A sliding lid on a classroom kit needs a stop that a teacher can pull off with two fingers and push back, a few hundred times in its life.

The lid's tab slides in a notch in the top edge of an upright 3 mm panel. When the lid is home, a gap 6.65 mm wide and 6 mm deep stays open behind the tab. Fill it, so that the tab cannot slide back under 4 N. Take the notch floor as datum. Centred on the gap, the panel has a through hole 7 wide and 3 high, with its middle 10.5 mm below the floor. Inside the panel the lid leaves 1.8 mm free; outside, keep within 3 mm. Nothing may stand above the panel's top edge.

It should come off at 10 to 20 N and never by itself. We need 4,000 a year, for dry rooms.

The part has to spring, so it is a moulded ABS clip that straddles the panel. It is 6.2 mm wide, which leaves the tab at most 0.45 mm of movement, and its crown ends flush with the panel.

Two legs, 1.4 mm thick at the root and tapered on the outside, reach 13 mm down the panel's faces. They add 1.5 mm on each side, which at rest is inside the 1.8 mm that the lid leaves. A nub on each leg stands 0.5 mm into the hole. To pass the panel each leg bends 0.5 mm at about 10 mm from its root. In an even leg that would be 1.5 x 1.4 x 0.5 / 10² = 1% strain; the taper brings it to 0.8%, which ABS takes repeatedly.

The taper lets the inner leg past the lid. At the notch floor the leg has to pass between the panel and the lid, 1.8 mm apart. An even leg would be 1.4 + 0.6 = 2 mm thick at the nub and would jam there by 0.2 mm, going on and coming off. The taper takes 0.5 mm off the outside by the tip, which leaves 1.04 + 0.6 = 1.64 mm at the nub: it passes with 0.16 mm to spare. Both legs are alike, so the clip goes on either way round.

That bend would need about 4.7 N in an even leg; the tapered one has 0.79 of its stiffness and needs 3.7 N. With the upper ramp at 45° and a friction of 0.3, pulling off takes 2 x 3.7 x 1.86 = 14 N. The mouth flares at the bottom, so the clip finds the panel easily. The profile is constant across the width, so a plain two-part mould makes it.

The model, in CadQuery:

```python
"""Latch. It fills a notch of the back panel behind a lid tab; the nubs of its springy legs snap into the panel, and about 15 N pulls it off."""

import math
import cadquery as cq

BOX_H = 87
SHEET = 3
LID_Z = BOX_H - 2 * SHEET
PLAY = 0.15
LID_SLIDE = 6.5
LATCH_LEG, LATCH_DROP, LATCH_NUB, NUB_DROP, NUB_RAMP, CATCH_HOLE = 1.5, 13, 0.5, 10.5, 45, (7, 3)  # a nub on each leg snaps into a hole in the back panel
LATCH_TAPER = 0.5  # off the outside of each leg at its tip, so that the inner nub passes between the panel and the lid


def tan(degrees):
    return math.tan(math.radians(degrees))


def prism(side):
    points = side + [(-y, z) for y, z in side[::-1]]
    return cq.Workplane("YZ").polyline(points).close().extrude(LID_SLIDE / 2 - PLAY, both=True)


half, crown = SHEET / 2, BOX_H - LID_Z
outline = [(half + LATCH_LEG - LATCH_TAPER, -LATCH_DROP), (half + LATCH_LEG, 0), (half + LATCH_LEG, crown)]
body = prism(outline).edges("|X and >Z").fillet(0.6).edges("|X and <Z").fillet(0.3)

catch = CATCH_HOLE[1] / 2 - NUB_DROP  # the nub's upper ramp meets the upper edge of the hole
crest = catch - LATCH_NUB / tan(NUB_RAMP)
jaw = [(half + 0.5, -LATCH_DROP), (half + 0.1, catch - CATCH_HOLE[1]), (half - LATCH_NUB, crest - 0.8), (half - LATCH_NUB, crest), (half + 0.1, catch + 0.1 / tan(NUB_RAMP)), (half + 0.1, 0)]

window = (
    cq.Workplane("YZ")
    .center(0, crown / 2)
    .rect(SHEET, crown - 2 * LATCH_LEG)
    .extrude(LID_SLIDE / 2 - PLAY, both=True)
    .edges("|X")
    .fillet(0.6)
)

result = body.cut(prism(jaw)).cut(window)
```
